We need the long side member of a welded machine base, two per machine and 40 a year. Heights are from the floor, lengths from the chuck's face.

- The deck's underside is at 290 mm. The deck runs from -1,140 to 3,800.
- The foot pads' undersides are at 45 mm. Five feet stand along each side, at -630, 220, 1,395, 2,580 and 3,660.
- Nine cross ribs and two end plates meet the member's inner face at right angles.

Machine and work together weigh 8 t. The work lies nearer to one side, which carries about 60%. Assume that one foot may lose contact with an uneven floor. It stands in a dusty workshop.

The member is a deep, narrow beam between deck and feet, so I use the whole height on offer: a plain flat of 245 x 10 mm, 4,940 mm long, in S235. It is sawn from wide flat and needs no other work before welding.

The heavier side carries 47 kN. Spread evenly over 4,940 mm, that is 9.5 N/mm. If the foot at 1,395 hangs free, the span grows to 2,360 mm. The moment is then 9.5 x 2,360² / 8 = 6.6 kN m. A free end foot is worse: without the one at -630, the side juts out 1,360 mm past the foot at 220, and the moment there is 9.5 x 1,360² / 2 = 8.8 kN m. The section modulus is 10 x 245² / 6 = 100,000 mm³, which gives 88 MPa at worst, well under the 235 MPa yield. That ignores the help of the deck.

There are no holes, so the full section is there at every foot. The side runs the whole length in one piece, and ribs and ends butt against its flat inner face with simple fillet welds.

CAD program (build123d, mm):

```python
"""Base side. x = 0 is the middle of its length, 1,330 from the chuck's face; z = 0 is its lower edge, 45 above the floor."""

from build123d import *

def both(v, middle=0):
    return (middle - v, middle + v)


BASE_X = (-1140, 3800)
BASE_Z = (45, 300)
BASE_T = 10
BASE_LONG = BASE_X[1] - BASE_X[0]
BASE_HIGH = BASE_Z[1] - BASE_Z[0] - BASE_T


def block(x, y, z, mode=Mode.ADD):
    with Locations((sum(x) / 2, sum(y) / 2, sum(z) / 2)):
        Box(abs(x[1] - x[0]), abs(y[1] - y[0]), abs(z[1] - z[0]), mode=mode)


x = both(BASE_LONG / 2)
y = (0, BASE_T)
z = (0, BASE_HIGH)

with BuildPart() as plate:
    block(x, y, z)

result = plate.part
```
